On each side of a robot's torso, a thin front shell and a thin back shell meet in an upright seam. Between the waist and the shoulder nothing lies behind their edges, so one can slip in past the other. Your part keeps both edges in line from inside.

Heights are from the floor. The waist piece ends at 928. Its wall is 2.4 mm thick, and its outer face lies 0.4 mm inside the shells' inner faces. A notch in its top edge, centred on the seam, is 30.4 mm wide and 14 deep. The shoulder cover begins at about 1,140. Over that height the torso's half-width grows in a gentle curve, from 134 mm at 915 to 158 at 1,060, measured over the shells, which are 3 mm thick.

The part guides edges and takes light finger pressure, no structural load. It is never seen. Two per robot, 120 a year.

The tongue has to follow a curved wall, and it differs in thickness where it meets the waist. Sintered PA12 gives both without a tool. Nobody sees it, so it stays bare, which also suits bonding.

It is 30 mm wide, so it drops into the notch with 0.2 mm on each side and backs about 15 mm of either shell. It reaches up to 1,112 and guides 184 mm of seam above the waist. There it ends below the shoulder's motor, which can still be drawn out sideways. Its outer face continues the waist's, 0.4 mm behind the shells, so they go on freely.

The upper part is 4.8 mm thick. At the foot a thinner flange, 44 mm wide and 28 high, lies behind the waist's wall with 0.1 mm for adhesive. It adds about 800 mm² of bond, which the notch's narrow edges alone couldn't offer.

A fin, also 4.8 mm thick, runs up the middle of the inside. Its straight back edge ends 1 mm from the side wall of the steel shoulder frame, which stands 120 mm from the robot's middle and begins at 1,080. The fin is thus 7 mm deep at the waist and 35 at the top. The frame's designer is asked to keep that wall flat and free up to 1,112, for 5 mm on each side of the seam.

A plain tongue up to 1,060, without the fin, would be too weak for the task, because only its foot would be held. With PA12 at about 1,700 MPa, a finger's 10 N on its top alone would bend it inward by 10 x 132³ / (3 x 1,700 x 276) = 16 mm, five times the shells' thickness. With the fin it rests on the frame above and on the waist below. Even if its weakest section, 1,360 mm⁴ at the foot, ran all the way up, the same 10 N halfway would bend it by only 10 x 152³ / (48 x 1,700 x 1,360) = 0.3 mm.

Either edge gives most just under the shoulder cover, which keeps a fingertip's middle below about 1,132. That is 20 mm above the tongue. A 30 mm band of the 3 mm ABS, at 2,200 MPa, that also bends over the 75 mm below, gives there by 10 x 20² x (75 + 20) / (3 x 2,200 x 67.5) = 0.9 mm. The edge first sinks 0.4 mm to the tongue, and 1.1 mm more until the fin meets the frame. Together that is 2.4 mm, less than the shells' 3 mm, so neither edge slips in past the other.

The model, in build123d, serves both sides:

```python
"""Seam tongue. It stands in a notch of the waist, rests on the shoulder frame, and lines up the edges of chest and back from behind."""

import math
from bisect import bisect
from functools import cache
from itertools import accumulate
from build123d import *

def oval(z, half, depth, n=2.2, x=0):
    """A row that is alike in front and behind."""
    return (z, x, half, -depth, depth, 0, n, n, 0)


FORMED_WALL, PRINTED_WALL, SEAM, BOND = 3, 2.4, 0.4, 0.1
LAP = 14
FAR = 700
TORSO = (
    oval(810, 112, 87), oval(865, 122, 93, 2.4), oval(915, 134, 100, 2.6), oval(980, 146, 107, 2.8), oval(1060, 158, 111, 3), oval(1110, 164, 112, 3.1), oval(1160, 169, 112, 3.2),
    oval(1200, 171, 109, 3.2), oval(1240, 162, 99, 3.1), oval(1265, 146, 84, 2.8), oval(1278, 131, 74, 2.6), oval(1293, 100, 61, 2.2), oval(1305, 66, 49, 2), oval(1314, 34, 34, 2),
)
WAIST_TOP = 928
TONGUE_W = 30
TONGUE_TOP = 1112  # below the shoulder's motor, which comes out sideways
FRAME_X, FRAME_GAP = 120, 1
ON = (Align.CENTER, Align.CENTER, Align.MIN)


def row_at(rows, share):
    """The row at a share of the way up the outline, on a curve through the rows that never overshoots them."""
    steps = [math.hypot(b[0] - a[0], max(abs(v - u) for u, v in zip(a[2:4], b[2:4]))) for a, b in zip(rows, rows[1:])]
    rates = [[(v - u) / h for u, v in zip(a, b)] for a, b, h in zip(rows, rows[1:], steps)]
    slopes = [rates[0], *([2 * p * q / (p + q) if p * q > 0 else 0 for p, q in zip(a, b)] for a, b in zip(rates, rates[1:])), rates[-1]]
    run = [0, *accumulate(steps)]
    k = min(max(bisect(run, share * run[-1]) - 1, 0), len(steps) - 1)
    h, t = steps[k], (share * run[-1] - run[k]) / steps[k]
    return [(1 + 2 * t) * (1 - t) ** 2 * a + t * (1 - t) ** 2 * h * p + t * t * (3 - 2 * t) * b + t * t * (t - 1) * h * q for a, b, p, q in zip(rows[k], rows[k + 1], slopes[k], slopes[k + 1])]


def ring(row, count=16):
    """Evenly spaced points round a row, count to a side."""
    z, x, half, front, back, mid, n_front, n_back, taper = row
    fine = []
    for k in range(401):
        turn = -math.pi / 2 * math.cos(k * math.pi / 400)
        v, rear = math.sin(turn), turn > 0
        width = abs(math.cos(turn)) ** (2 / (n_back if rear else n_front)) * (1 - rear * taper * (math.hypot(v, 0.2) - 0.2))
        fine.append(complex(half * width, mid + v * (back - mid if rear else mid - front)))
    run = [0, *accumulate(abs(b - a) for a, b in zip(fine, fine[1:]))]
    spots = [(bisect(run, s := run[-1] * (k + 0.5) / count) - 1, s) for k in range(count)]
    side = [fine[i] + (fine[i + 1] - fine[i]) * (s - run[i]) / (run[i + 1] - run[i]) for i, s in spots]
    return [Vector(x - p.real, p.imag, z) for p in side[::-1]] + [Vector(x + p.real, p.imag, z) for p in side]


def hoop(points):
    return Wire([Edge.make_spline(points, periodic=True, parameters=list(range(len(points) + 1)))])


@cache
def skin(rows, depth=0, count=22, levels=26):
    """The solid that lies depth under the outside of a body."""
    hoops = []
    for k in range(levels + 1):
        below, here, above = (ring(row_at(rows, (k + step) / levels), count) for step in (-0.3, 0, 0.3))
        normals = [(here[(i + 1) % len(here)] - here[i - 1]).cross(above[i] - below[i]).normalized() for i in range(len(here))]
        if k in (0, levels):
            normals = [Vector(n.X, n.Y) / (1 - n.Z**2) for n in normals]
        hoops.append(hoop([p - n * depth for p, n in zip(here, normals)]))
    return Solid.make_loft(hoops)


sunk = FORMED_WALL + SEAM
with BuildPart() as tongue:
    with Locations((FAR / 2, 0, WAIST_TOP - LAP)):
        Box(FAR, TONGUE_W + LAP, 2 * LAP)
    add(skin(TORSO, sunk + PRINTED_WALL + BOND), mode=Mode.INTERSECT)
    with Locations((FAR / 2, 0, WAIST_TOP - LAP)):
        Box(FAR, TONGUE_W, TONGUE_TOP - WAIST_TOP + LAP, align=ON)
    add(skin(TORSO, sunk), mode=Mode.INTERSECT)
    add(skin(TORSO, sunk + 2 * PRINTED_WALL), mode=Mode.SUBTRACT)
    # Fin that rests on the side wall of the shoulder frame
    with BuildPart():
        with Locations((FRAME_X + FRAME_GAP, 0, WAIST_TOP)):
            Box(FAR, 2 * PRINTED_WALL, TONGUE_TOP - WAIST_TOP, align=(Align.MIN, Align.CENTER, Align.MIN))
        add(skin(TORSO, sunk + PRINTED_WALL), mode=Mode.INTERSECT)

result = tongue.part
```
